The camera head on a robot's mast is panned from below, by a tube that turns inside the mast. The head weighs about 1 kg, and its wires run down through this tube as a bundle 4 mm thick.

Heights are from the top of the lower bearing:
- two ball bearings, bore 20 mm, 7 mm wide: -7 to 0, and 438.5 to 445.5
- gear with a 20 mm bore and a set screw at 10: 0 to 13.5
- the head's socket, bore 20 mm, set screw at 524, floor at 535

The mast's own bore is 30 mm. Panning takes up to 2 N m, and the picture should not lag noticeably. Bearings and gear are slid on along the tube. It is dry inside. We build 40 a year.

A plain tube does the whole job: the 20 mm bores set its outside, and the wires need it hollow. It runs from -7 to 534, 1 mm short of the socket's floor, so it is 541 mm long.

I choose a 14 mm bore, which leaves the 4 mm bundle loose while the head turns. Between the two set screws, 2 N m twists the tube by 2,000 x 514 / (26,000 x 11,780) = 0.0034 rad, or 0.2 degrees. That won't show in the picture. In 6061 it weighs about 230 g; steel would be nearly three times that.

Drawn tube isn't true enough for bearings, so it is sawn to length and ground centreless to 19.95 mm. At that size the bearings and gear slide along it, and the bearings are fixed with retaining compound. It needs no steps or threads, and no coating inside the mast.

CAD program (OpenSCAD, mm):

```openscad
// Pan tube. z = 0 on the lower bearing.

$fn = 96;

DECK_Z = 220;
PAN_TUBE = [20, 14];
PAN_PLAY = 0.05;
FOOT_H = 30;
MAST_FOOT_Z = DECK_Z + FOOT_H;
TILT_Z = 795;
KNUCKLE_SEAT = 10;

eps = 0.01;
bottom = -7;
top = TILT_Z - KNUCKLE_SEAT - 1 - MAST_FOOT_Z;

difference() {
    translate([0, 0, bottom])
        cylinder(d = PAN_TUBE[0] - PAN_PLAY, h = top - bottom);
    translate([0, 0, bottom - eps])
        cylinder(d = PAN_TUBE[1], h = top - bottom + 2 * eps);
}
```
